People push this delivery robot by its screen housing, a plastic shell that stands on top of an aluminium column. Inside the shell, something must hold its 2.5 mm floor down on the column. x is across and y to the rear, from the column's middle.

- Load: 100 N forward or backward, 183 mm above the column's top.
- Column: 200 x 36 mm, with M6 threads 14 mm deep at x ±50.5, y = 0. Steel spacers, 12 mm across and as thick as the floor, stand round them in the plastic.
- Room on the floor: a trapezium with corners at (±98, 16) and (±103, -26), where the shell's walls rise.
- Cables come up at x = -73, 0 and 73 through openings of 20 mm; each needs a snap-in bush for an 18 mm hole.
- It is fitted through the shell's open front, with M6 x 20 screws.
- Dry inside; 1,000 a year.

100 N at 183 mm is 18.3 N m. Tilting about the column's edge, 18 mm from the screws, that puts about 510 N on each M6 screw. A pair of washers would leave the thin floor to bend round them, so the part has to spread the grip out to where the walls rise.

It fills the floor to within 1 mm of the walls: 194 mm wide at the back, 204 at the front and 40 deep, with 4 mm corners. The plastic is then gripped between two stiff faces.

S235 plate of 6 mm is stiff enough; I estimate a peak near 90 MPa beside the screws, to be confirmed by a push test. It is laser-cut, tumbled and zinc-plated.

The 6.6 mm holes lie over the steel spacers, so the screws clamp metal on metal and don't loosen as plastic creeps. An M6 x 20 screw passes 8.5 mm and has 11.5 mm left for the column. Three 18 mm holes take the cable bushes.

The model, in build123d:

```python
"""Head plate. Holds the head shell's floor on the column, out to its walls. Its screws clamp through steel spacers, and not through the plastic."""

from build123d import *

CLEAR = {3: 3.4, 4: 4.5, 5: 5.5, 6: 6.6, 8: 9}  # ISO 273, medium
WAY_D = 18  # holes for cable bushes
FOOT_X = 31
POCKET = (28, 26)
PORT_D = 11
WAY_X = 73
PORT_X = FOOT_X + (POCKET[0] + PORT_D) / 2
HEAD_PLATE_BACK, HEAD_PLATE_FRONT, HEAD_PLATE_R = (97, 15), (102, -25), 4  # corners, from the middle of the column
HEAD_PLATE_T = 6


def both(points):
    """The points, and the same turned half round."""
    return [(s * x, s * y) for s in (1, -1) for x, y in points]


def pairs(points):
    """The points on the left, then their mirror images on the right."""
    return [(s * x, y) for s in (1, -1) for x, y in points]


HEAD_WAYS = [(x, 0) for x in (-WAY_X, 0, WAY_X)]

with BuildPart() as plate:
    with BuildSketch() as outline:
        Polygon(*pairs([HEAD_PLATE_BACK]), *reversed(pairs([HEAD_PLATE_FRONT])), align=None)
        fillet(outline.vertices(), HEAD_PLATE_R)
        with Locations(*HEAD_WAYS):
            Circle(WAY_D / 2, mode=Mode.SUBTRACT)
        with Locations(*both([(PORT_X, 0)])):
            Circle(CLEAR[6] / 2, mode=Mode.SUBTRACT)
    extrude(amount=HEAD_PLATE_T)

result = plate.part
```
